The liner forms the walls of a heater's well, carries the hot plate and keeps spills from the electronics. Plan positions are from the plate's centre, x rearward; heights are from the bench.

- Two blocks, each 76 long, 95 wide and 51 high, stand one behind the other on the plate at height 18. They need 0.5 to 2 mm of play.
- Plate: 164 x 124, with a ledge at 15.4 for a 2 mm silicone frame round its 152 x 96 platform, whose top edge has a 1.5 mm chamfer. M3 threads at x 0 and ±52, y ±57.5. Keep clear of an earth screw at (77.5, -57.5).
- Housing floor at 3.8, with 2.9 mm screws at x ±68, y ±57.5, where the plate has notches 9 mm wide. Its opening is 158 x 102, with undersides at 69.3 and a lip seal between.
- Power board 46 x 90, centred at (-110, 16.5), underside at 22, four 2.9 mm screws at ±19, ±41.

It sees 120 °C, 150 °C in a fault, and ethanol.

At 120 °C, with mains parts next to it, the wall must insulate and stay stiff. PPS with 40% glass does both. It is moulded in one piece and drawn upward, with 0.7° of draft inside.

The walls start 3 mm thick and end at height 67, which leaves 2.3 mm for the lip seal. At the rim the well is about 157.5 x 100, inside the housing's opening, so a rising block catches on nothing.

Ribs 1 mm high leave 153.5 x 96 for the blocks, so 1.5 and 1 mm of play. Their tops are ramped at 8° to lead a block in.

The flange is 2.5 mm thick, with its underside at 17. Pads reach down to the ledge at the six screws, so the frame is always squeezed from 2 to 1.6 mm. The 3.6 mm holes let the plate grow. Four legs stand on the floor, and the flange runs on forward as the board's shelf, with slots for cable ties.

The model, in build123d:

```python
"""Well liner."""

import math
from build123d import *

FLOOR = 2
BODY_WALL = 1.8
CLEAR_D = 3.6
WELL_X, WELL_Y, WELL_R, RIB, RIB_TOP, RIB_RAMP, RIB_PITCH = 77.75, 49, 1.5, 1, 38, 8, 38
LINER_Z, FLANGE_T, LINER_WALL, LINER_DRAFT, WELL_DRAFT, RIM_TOP, RIM_LEAD = 17, 2.5, 3, 0.5, 0.7, 67, 0.4
FIX_Y, FIX_XS, LEG_X, LEG_D, LINER_PILOT = 57.5, (-52, 0, 52), 68, 7, 2.5
FIXINGS = [(x, s * FIX_Y) for s in (1, -1) for x in FIX_XS]
LEGS = [(x, s * FIX_Y) for x in (-LEG_X, LEG_X) for s in (1, -1)]
SHELF_TIES = [(-110, -16), (-122, 14)]
POWER, POWER_AT, POWER_BOSS_Z = (46, 90), (-110, 16.5, 22), 8
POWER_HOLES = [(x, y) for x in (-19, 19) for y in (-41, 41)]
POWER_SCREWS = [(POWER_AT[0] + x, POWER_AT[1] + y) for x, y in POWER_HOLES]
PLATE = (164, 124)
LEDGE_Z = 15.4
PLATE_EARTH = (77.5, -FIX_Y)
UP = (Align.CENTER, Align.CENTER, Align.MIN)
DOWN = (Align.CENTER, Align.CENTER, Align.MAX)


def tan(degrees):
    return math.tan(math.radians(degrees))


FLANGE_TOP = LINER_Z + FLANGE_T
FLOOR_TOP = FLOOR + BODY_WALL

length, width = 2 * WELL_X, 2 * WELL_Y
with BuildPart() as liner:
    # Flange with a notch at the earth screw; in front it runs on as the power board's shelf, slotted for two cable ties
    with BuildSketch(Plane.XY.offset(LINER_Z)) as flange:
        Rectangle(PLATE[0] + 1, PLATE[1] - 1)
        with Locations((POWER_AT[0] - POWER[0] / 2, POWER_AT[1])):
            Rectangle(POWER[0] + 10, POWER[1], align=(Align.MIN, Align.CENTER))
        with Locations((PLATE_EARTH[0] - 4.5, PLATE_EARTH[1] + 4.5)):
            Rectangle(10, 10, align=(Align.MIN, Align.MAX), mode=Mode.SUBTRACT)
        fillet(flange.vertices(), 2)
        with Locations(SHELF_TIES), GridLocations(5, 0, 2, 1):
            SlotOverall(5, 2, rotation=90, mode=Mode.SUBTRACT)
    extrude(amount=FLANGE_T)
    # Walls, up to a level rim with a lead-in
    with BuildSketch(Plane.XY.offset(FLANGE_TOP)):
        RectangleRounded(length + 2 * LINER_WALL, width + 2 * LINER_WALL, WELL_R + LINER_WALL)
    extrude(amount=RIM_TOP - FLANGE_TOP, taper=LINER_DRAFT)
    with BuildSketch(Plane.XY.offset(LINER_Z)):
        RectangleRounded(length, width, WELL_R)
    extrude(amount=RIM_TOP - LINER_Z, taper=-WELL_DRAFT, mode=Mode.SUBTRACT)
    rim = liner.faces().sort_by(Axis.Z)[-1]
    chamfer(rim.inner_wires()[0].edges(), RIM_LEAD, 2 * RIM_LEAD, reference=rim)
    # Ribs that centre the blocks, their tops ramped so that none wedges
    with BuildPart(mode=Mode.PRIVATE) as rib:
        with BuildSketch():
            SlotOverall(RIB + 2, 1.8, align=(Align.MIN, Align.CENTER))
        extrude(amount=RIB_TOP - LINER_Z + 1, taper=LINER_DRAFT)
        split(bisect_by=Plane((RIB + (RIB_TOP - LINER_Z) * tan(WELL_DRAFT), 0, RIB_TOP - LINER_Z), z_dir=(-1, 0, tan(RIB_RAMP))), keep=Keep.BOTTOM)
    for turn, reach, count in ((0, WELL_X, 2), (180, WELL_X, 2), (90, WELL_Y, 4), (270, WELL_Y, 4)):
        with Locations([Rot(Z=turn) * Pos(reach - RIB, (i - (count - 1) / 2) * RIB_PITCH, LINER_Z) for i in range(count)]):
            add(rib.part)
    # Legs, bosses for the board's screws, and pads that set the well seal's squeeze
    for places, z in ((LEGS, FLOOR_TOP), (POWER_SCREWS, POWER_BOSS_Z), (FIXINGS, LEDGE_Z)):
        with Locations([(x, y, LINER_Z) for x, y in places]):
            Cone(LEG_D / 2 - (LINER_Z - z) * tan(1), LEG_D / 2, LINER_Z - z, align=DOWN)
    with Locations([(x, y, FLANGE_TOP) for x, y in POWER_SCREWS]):
        Cylinder(LEG_D / 2 - 0.5, POWER_AT[2] - FLANGE_TOP, align=UP)
    with Locations([(x, y, FLOOR_TOP) for x, y in LEGS]):
        Cone(LINER_PILOT / 2 + 0.06, LINER_PILOT / 2 - 0.06, LINER_Z - FLOOR_TOP, align=UP, mode=Mode.SUBTRACT)
    with Locations([(x, y, POWER_AT[2]) for x, y in POWER_SCREWS]):
        Cone(LINER_PILOT / 2 - 0.06, LINER_PILOT / 2 + 0.06, 12, align=DOWN, mode=Mode.SUBTRACT)
    with Locations([(x, y, FLANGE_TOP) for x, y in FIXINGS]):
        Hole(CLEAR_D / 2, FLANGE_TOP - LEDGE_Z)

result = liner.part
```
